The side walls of a sheet-metal cantilever are 2 mm thick, and their free lower edges are compressed with up to 16 MPa. Each edge needs stiffening against bowing sideways, on the wall's inner face. The edge is an arc of 550 mm radius; seen from its centre, it runs from 23° to 80° above the horizontal, with the wall outside the arc. A back flange ends at 23°. At 69° a screwdriver must pass straight up, 11 mm from the wall. The walls are DC01 steel, and 400 pieces are needed a year, for indoor use.

A thin edge under compression bows sideways, so it needs width across the wall. A flat strip set square to the wall gives that: 2 mm thick and 30 mm wide, it has 2 x 30³ / 12 = 4,500 mm⁴ against sideways bending.

Its inner face has the edge's own 550 mm radius, so wall and strip end flush and the weld lies in the corner behind. It starts at 25°, just clear of the back flange, and spans 41°. It thus ends at 66°, about 27 mm to the side of the screwdriver's path. The rest of the edge stays bare.

The strip is DC01, like the walls, laser-cut and then rolled. At this radius the outer fibres stretch by only 1 / 551 = 0.18%, so much of the bend springs back, and the rolls must be set tighter than 550 mm.

CAD program (CadQuery, mm):

```python
"""Curved strip."""

import cadquery as cq

ARM_T = 2
CURVE_R = 550
CURVE_STRIP_W = 30
STRIP_FROM, STRIP_SWEEP = 25, 41  # degrees: start above the horizontal, seen from the arc's centre, and angle spanned

result = (
    cq.Workplane("XY")
    .moveTo(CURVE_R, 0)
    .rect(ARM_T, CURVE_STRIP_W, centered=False)
    .revolve(STRIP_SWEEP, (0, 0, 0), (0, -1, 0))
    .rotate((0, 0, 0), (0, 1, 0), -STRIP_FROM)
)
```
